- End piece of a 120 kHz ultrasonic transducer in a wire bonder. It presses a stack of piezo rings against the horn and vibrates with them.
- Datum: the stack's rear face, on the transducer's axis.
- The last layer of the stack is an earthed electrode, 10 mm outside and 5 mm inside, on brittle ceramic rings of the same diameters.
- An M4 cap screw with a head 7 mm in diameter and 4 mm high passes through the part and the stack into the horn. It is tightened to at most 4 kN.
- An insulating sleeve round the screw, 5 mm outside, reaches 2.5 mm behind the datum. The screw's head must not pinch it.
- Room: 7 mm radius, and 8.5 mm behind the datum for part and screw head together.
- The transducer is tuned on the bench.
- 400 a year, for a clean room.

This is a plain ring, 10 mm outside, 5 mm inside and 3 mm long, turned from grade 5 titanium bar.

- **Diameters:** those of the ceramic rings, so the whole ring face is pressed and the sleeve centres the part.
- **Length:** the screw's head bears only between 5 and 7 mm diameter, on 19 mm². Spreading at 45°, its pressure reaches the rim after 1.5 mm, so 3 mm loads all 59 mm² of the ceramic. It also leaves the sleeve 0.5 mm short of the head. I estimate that the transducer then rings near 122 kHz, which is still to be tested and tuned.
- **Material:** titanium loses little energy at this frequency. Under the head it sees 4,000 / 19 = 211 MPa, far below its yield. As the electrode it touches is earthed, it may conduct.
- **Faces:** both are ground after parting off, because a high spot would crack the ceramic.

The model, in FreeCAD:

```python
"""Back mass."""

import FreeCAD as App
import Part
from FreeCAD import Vector


def make_ring(bore, outside, width):
    ring = Part.makeCylinder(outside / 2, width)
    return ring.cut(Part.makeCylinder(bore / 2, width))


PIEZO_D = 10
PIEZO_BORE = 5
BACK_MASS_L = 3

result = make_ring(PIEZO_BORE, PIEZO_D, BACK_MASS_L)
Part.show(result)
```
